- Keeps a plastic lid screw captive, so that it hangs in the lid when undone.
- The screw, from its tip: a 14 mm thread, a conical lead-in up to a bead of 14.8 mm diameter, then a groove of 12.2 mm diameter and 3.3 mm long, then a shoulder of 14.8 mm.
- The lid: a shelf 3 mm thick with a 15.4 mm hole. Behind it the bore is 18.6 mm.
- Assembly: the part goes on over the screw's tip. Screw and part are then pushed together through the shelf by hand, without tools.
- In use it carries little more than the screw's weight and a tug by hand.
- -25 to +40 °C. 8,000 a year.

This piece must grow to get onto the screw, shrink to pass the lid, and then spring out again. A slit ring does all three. PA6 without glass is tough enough to be bent like that, and the ring moulds without slides, parted at half its height.

Outside it is 16.5 mm, so it overlaps the 15.4 mm hole by 0.55 mm all round. To pass the hole its circumference must shrink by π x 1.1 = 3.5 mm, so the slit is 4 mm. The wall is 1.4 mm, which makes the bore 13.7 mm. Closed by 1.1 mm it is still 12.6 mm, clear of the 12.2 mm groove. At rest the bore is 1.1 mm smaller than the bead, which holds the ring on the screw.

Its height of 3 mm leaves 0.3 mm of play in the groove. A chamfer of 0.7 mm brings the rim toward the screw's tip down to 15.1 mm, so the ring enters the hole when it is centred to 0.15 mm. In its groove it can lie 0.75 mm to one side; if it catches, the screw must be rocked until the ring slips in.

The rim toward the screw's head is square, at the full 16.5 mm. A chamfer there would lead the ring back out through the shelf as easily as the other one leads it in: at about 6 N, in moist PA6 of 1,000 MPa, which is too little for a tug by hand. The square rim has no slope that could close the ring. A tug of 100 N presses the ring on the shelf with 4 MPa, over 25 mm², and on the screw's bead with 4.5 MPa, over 22 mm²; moist PA6 yields at about 40 MPa.

The ring goes on with its chamfered rim toward the screw's tip. The other way round it doesn't enter the hole, so the mistake shows at once.

The model, in FreeCAD:

```python
"""Screw collar. Slit spring ring. It closes as its screw is pressed through the lid's shelf, and opens behind it to keep the screw from falling out."""

import FreeCAD as App
import Part
from FreeCAD import Vector

COLLAR_D = 16.5
COLLAR_H = 3
COLLAR_T = 1.4
COLLAR_SLIT = 4

collar = Part.makeCylinder(COLLAR_D / 2, COLLAR_H)
# Only the rim toward the screw's tip, at Z = 0, is chamfered; the square one catches behind the shelf
tip_rim = [e for e in collar.Edges if isinstance(e.Curve, Part.Circle) and e.Curve.Center.z < COLLAR_H / 2]
collar = collar.makeChamfer(COLLAR_T / 2, tip_rim)
hole = Part.makeCylinder(COLLAR_D / 2 - COLLAR_T, COLLAR_H)
slit = Part.makeBox(COLLAR_D, COLLAR_SLIT, COLLAR_H, Vector(0, -COLLAR_SLIT / 2, 0))
collar = collar.cut(hole).cut(slit)

result = collar
Part.show(result)
```
